- Front half of a desk robot's torso; carries most of what is inside. Part of the IEC 62368-1 fire enclosure.
- Datum: the head's upright axis, counter z 0; y back; mm.
- Outline, radius at z: 36 at 119, 57 at 143.5, 61.5 at 165, 48.7 at 220.
- Rear shell: y 0; 2.9 screws at (±41, z 186), (±42, z 148).
- Neck support: lugs' front faces y −24, screws (±34, z 203).
- Chassis tray: lugs y −6, screws (±36.5, z 131.5); rim top z 127, radius 38.5, with a 1.8 keyway in front from y −35.5 to its edge; posts pass the waist within radius 25.1.
- Arms: 9 pegs at (±54, 0, 211), rising 21° outward; 6 stop pins 14 below, swinging 20° each way. Inside, an O-ring 9 × 2 on each peg, squeezed to 1.6 under a 12 washer, bears on the shell 6 in from the arm's face.
- Keys at z 160: oval 36 × 16, two round 10.5 at x ±26. Their board: y −45, screws (±24, z 173).
- Microphone: 6 × 2.7, z 185.
- Collar edge: z 225 at the sides, 216 in front.
- Loads: 50 N down from the neck; 96 N from a stop pin.
- 1,000 a year.

So many fixings on one curved skin call for moulding, and the enclosure calls for a V0 grade; I use ABS V0 with a 2.4 mm wall. Every boss points along y, the direction in which the core leaves, so the inside needs no slides and every screw is driven from the open back.

The seam runs through the arms' axes. Each half has half of the 9.25 mm peg bore and of the stop pin's slot, so the arms are laid in and trapped when the torso closes. Pads inside and rings outside make each bore 6 mm long. The stop pins' 96 N bears on the slots' ends in the plain wall, which is to be tested.

The neck's 50 N enters at two 6 mm bosses, at most 25 N each. Ribs just over the tray's rim pass it down. Another rib keys the tray against turning.

Key openings have 0.2 mm of room all round. A cup holds the microphone behind a 1.6 mm hole. A lip 2 mm long, half the wall thick, lines up the rear shell; it stops below the shoulders.

The part in build123d (millimetres):

```python
"""Front torso shell."""

import functools
import math
from build123d import *

WALL = 2.4
RIB = 1.4
DRAFT = 0.7
SEAM = 0.1  # play in lips, rebates and bonded seats
PLAY = 0.25  # on the diameter, where a moulding turns, slides or is spigoted in another
LIP_H = 2  # the lip that locates one half shell in the other
FAR = 500  # past everything
BOSS_D = 6
PILOT_D = 2.4
SMALL_BOSS_D = 4.6
SMALL_PILOT_D = 1.8
ELECTRET_MIC_D = 6  # diameter of the can
ELECTRET_MIC_H = 2.7  # height of the can, without terminals and cloth (0.2)
TORSO_LINE = [(36, 119.1), (47.5, 128.5), (57, 143.5), (61.5, 165), (59, 188), (54.3, 204), (48.7, 220), (43, 235)]
WAIST_R, WAIST_SLOPE = 27, 27
COLLAR_FRONT_Z = 216
COLLAR_SIDE_Z = 225
MIC_Z, MIC_HOLE, MIC_Y, MIC_D, MIC_H = 185, 1.6, -56.2, ELECTRET_MIC_D, ELECTRET_MIC_H + 0.2
KEY_Z = 160
KEY_W = 36
KEY_H = 16
ROUND_KEY_X = 26
ROUND_KEY_D = 10.5
KEY_BOARD_Y = -45
KEY_BOARD_Z = 165
KEY_BOARD_HOLES = [(24, 8), (-24, 8)]
TORSO_SCREWS = [(41, 186, -22, 0), (42, 148, -22, 0)]  # x, z, y of the boss's tip; the fourth number is not used here
SHOULDER_X, SHOULDER_Z, ARM_LEAN, ARM_SWING = 54, 211, 21, 20
PEG_D = 9
PAD_D = 14
PAD_T = 6
STOP_PIN_D = 6
STOP_PIN_AT = 14
RAMP_RISE, RAMP_RUN = 0.7, 2  # the lead-in of pads and ribs that slide over something as the torso closes
LUG_X = 34
LUG_Y = -24
LUG_Z = 203
TRAY_Z = 127
TRAY_KEY_Y = -35.5
TRAY_LUG_X = 36.5
TRAY_LUG_Y = -6
TRAY_LUG_Z = 131.5
TRAY_RIB_X, TRAY_RIB_Y, TRAY_RIB_H = 12, 33, 5  # ribs of both shells keep its rim down
DECK_Z = 106
RECESS = 3
SOLE_Z = DECK_Z - RECESS
UP = (0, 0, 1)
FRONT = (0, -1, 0)
BACK = (0, 1, 0)
LEFT = (1, 0, 0)


def sin(a):
    return math.sin(math.radians(a))


def cos(a):
    return math.cos(math.radians(a))


def tan(a):
    return math.tan(math.radians(a))


def facing(y):
    """The plane across the product at y; a sketch on it is drawn in x and z, and extrudes toward the front."""
    return Plane.XZ.offset(-y)


def slab(x=(-FAR, FAR), y=(-FAR, FAR), z=(-FAR, FAR)):
    return Solid.make_box(x[1] - x[0], y[1] - y[0], z[1] - z[0], Plane((x[0], y[0], z[0])))


def rod(at, way, d, length):
    return Solid.make_cylinder(d / 2, length, Plane(at, z_dir=way))


def pin(at, way, d, length, draft=DRAFT):
    """A boss or core pin: d across at its tip, and widening by its draft along way."""
    return Solid.make_cone(d / 2, d / 2 + length * tan(draft), length, Plane(at, z_dir=way))


def pilot(at, way, d, length):
    """A cored hole for a thread-forming screw; it narrows from its mouth by its draft."""
    return pin(at, way, d, length, -0.55)


def blade(at, way, across, w, t, length, draft=DRAFT):
    """A rib: w (along across) by t at its tip, and thickening by its draft along way."""
    more = length * tan(draft)
    plane = Plane(at, x_dir=across, z_dir=Vector(across).cross(Vector(way)))
    return Solid.make_wedge(w, length, t, -more, -more, w + more, t + more).moved(plane.location * Pos(-w / 2, 0, -t / 2))


def ramp(at, way, side, width=40):
    """What a lead-in takes off the edge through at: it runs along way, and begins RAMP_RISE toward side."""
    at, way, side = Vector(at), Vector(way), Vector(side)
    across, slope = way.cross(side) * width, side * RAMP_RISE - way * RAMP_RUN
    corners = [at + side * RAMP_RISE + slope * 0.2, at + way * RAMP_RUN - slope * 0.2, at - way - side]
    return Solid.extrude(Face(Wire.make_polygon([p - across / 2 for p in corners])), across)


def lip(body, height):
    """The body's section at the seam, drawn out toward the back."""
    return Solid.extrude(body.intersect(Face.make_rect(FAR, 2 * FAR, Plane.XZ)).faces()[0], (0, height, 0))


def pairs(rows):
    """Each row on the left and on the right."""
    return [(side * row[0], *row[1:]) for row in rows for side in (1, -1)]


def offset_line(points, inset, tangents=None):
    """A smooth outline through points (radius, height), moved inward by inset."""
    line = Edge.make_spline([Vector(r, 0, z) for r, z in points], tangents=tangents)
    return Edge.make_spline([line @ (k / 14) + Vector(-(line % (k / 14)).Z, 0, (line % (k / 14)).X) * inset for k in range(15)], tangents=[line % 0, line % 1])


def spun(side, corners, seam):
    """A solid of revolution about z: a smooth side, closed by straight lines through corners (radius, height)."""
    rest = Wire.make_polygon([side @ 1, *[(r, 0, z) for r, z in corners], side @ 0], close=False)
    return Solid.revolve(Face(Wire([side, *rest.edges()])).moved(Rot(0, 0, seam)), 360, Axis.Z)


@functools.cache
def egg(inset=0, seam=90):
    """The torso's body, up past the collar; a straight cone closes it below."""
    side = offset_line(TORSO_LINE, inset, [Vector(cos(WAIST_SLOPE), 0, sin(WAIST_SLOPE)), Vector(-0.38, 0, 0.92)])
    low = side @ 0 - Vector(1, 0, tan(WAIST_SLOPE)) * 18
    return spun(side, [(0, (side @ 1).Z), (0, low.Z), (low.X, low.Z)], seam)


@functools.cache
def under_collar(lift=0):
    """All below the collar's lower edge, which dips in front."""
    top, dip = COLLAR_SIDE_Z + lift, COLLAR_SIDE_Z - COLLAR_FRONT_Z
    with BuildPart() as below:
        with BuildSketch(Plane.YZ):
            with BuildLine():
                Bezier((0, top), (-50, top), (-100, top - 4 * dip))
                Polyline((-100, top - 4 * dip), (-100, 0), (100, 0), (100, top), (0, top))
            make_face()
        extrude(amount=100, both=True)
    return below.part.solid()


def shoulder(side):
    return Plane((side * SHOULDER_X, 0, SHOULDER_Z), x_dir=(side * sin(ARM_LEAN), 0, -cos(ARM_LEAN)), z_dir=(side * cos(ARM_LEAN), 0, sin(ARM_LEAN))).location


def screw_bosses(rows):
    """Bosses for the screws of rear shell, neck support and tray, cored down to the wall."""
    return [pin((x, y, z), FRONT, BOSS_D, 45) - pilot((x, y, z), FRONT, PILOT_D, 45) for x, z, y, _ in pairs(rows)]


def key_prisms(grow, draft=0):
    with BuildPart() as prisms:
        with BuildSketch(facing(-40)):
            with Locations((0, KEY_Z)):
                SlotOverall(KEY_W + 2 * grow, KEY_H + 2 * grow)
            with Locations((ROUND_KEY_X, KEY_Z), (-ROUND_KEY_X, KEY_Z)):
                Circle(ROUND_KEY_D / 2 + grow)
        extrude(amount=30, taper=draft)
    return prisms.part


def torso_openings(grow=0):
    """The waist, and at each shoulder the peg's bore and the stop pin's slot: the seam halves them all."""
    reach = STOP_PIN_AT * sin(ARM_SWING) + STOP_PIN_D / 2
    slot = slab(x=(STOP_PIN_AT * cos(ARM_SWING) - STOP_PIN_D / 2 - 0.2 - grow, STOP_PIN_AT + STOP_PIN_D / 2 + 0.2 + grow), y=(-reach - grow, reach + grow), z=(-9, -1))
    bore = Solid.make_cylinder((PEG_D + PLAY) / 2 + grow, 10, Plane((0, 0, -9), x_dir=(1, 1, 0)))
    return [Solid.make_cylinder(WAIST_R + grow, 20, Plane((0, 0, SOLE_Z), x_dir=(1, 1, 0))), *[cut.moved(shoulder(side)) for side in (1, -1) for cut in (bore, slot)]]


def shoulder_pads(way):
    """Flats inside the wall for the friction rings, which ride up a ramp from the seam."""
    pad = blade((0, 0, -PAD_T / 2), way, LEFT, PAD_D, PAD_T, 30) - ramp((0, 0, -PAD_T), way, UP)
    return [pad.moved(shoulder(1)), pad.moved(shoulder(1)).mirror(Plane.YZ)]


def tray_ribs(way):
    """They ride over the tray's rim, and keep its skirt down in the waist."""
    y, z = way[1] * TRAY_RIB_Y, TRAY_Z + SEAM
    return [blade((x, y, z + TRAY_RIB_H / 2), way, UP, TRAY_RIB_H, RIB, 16) - ramp((x, y, z), way, UP) for x in (TRAY_RIB_X, -TRAY_RIB_X)]


def shoulder_rings(grow=0):
    """Rings outside the wall that the arms lie on."""
    return [Solid.make_cylinder(PAD_D / 2 - 0.5 + grow, 4, Plane((0, 0, -4), x_dir=(1, 1, 0))).moved(shoulder(side)) for side in (1, -1)]


def torso_lip(grow=0):
    """The front shell's lip, or with grow the rear shell's rebate; it stops below the shoulders."""
    return lip(egg(WALL / 2 - grow), LIP_H + 2 * grow) & slab(z=(0, SHOULDER_Z - 21 + grow))


inside = screw_bosses(TORSO_SCREWS + [(LUG_X, LUG_Z, LUG_Y, 0), (TRAY_LUG_X, TRAY_LUG_Z, TRAY_LUG_Y, 0)]) + shoulder_pads(FRONT) + tray_ribs(FRONT)
inside += [pin((x, KEY_BOARD_Y, KEY_BOARD_Z + z), FRONT, SMALL_BOSS_D, 20) - pilot((x, KEY_BOARD_Y, KEY_BOARD_Z + z), FRONT, SMALL_PILOT_D, 20) for x, z in KEY_BOARD_HOLES]
inside += [pin((0, MIC_Y + MIC_H, MIC_Z), FRONT, MIC_D + 2.6, 10) - rod((0, MIC_Y, MIC_Z), BACK, MIC_D + 2 * SEAM, MIC_H)]
inside += [blade((0, TRAY_KEY_Y - 0.3, TRAY_Z - 1.5), FRONT, UP, 5, RIB, 15)]  # clocks the tray
with BuildPart() as shell:
    add([egg(), *shoulder_rings()])
    add(slab(y=(-FAR, 0)), mode=Mode.INTERSECT)
    add(torso_lip())
    add(egg(WALL) - inside, mode=Mode.SUBTRACT)
    add(under_collar(), mode=Mode.INTERSECT)
    add(torso_openings(), mode=Mode.SUBTRACT)
    add(key_prisms(0.2), mode=Mode.SUBTRACT)
    add(rod((0, MIC_Y + 1, MIC_Z), FRONT, MIC_HOLE, 10), mode=Mode.SUBTRACT)

result = shell.part
```
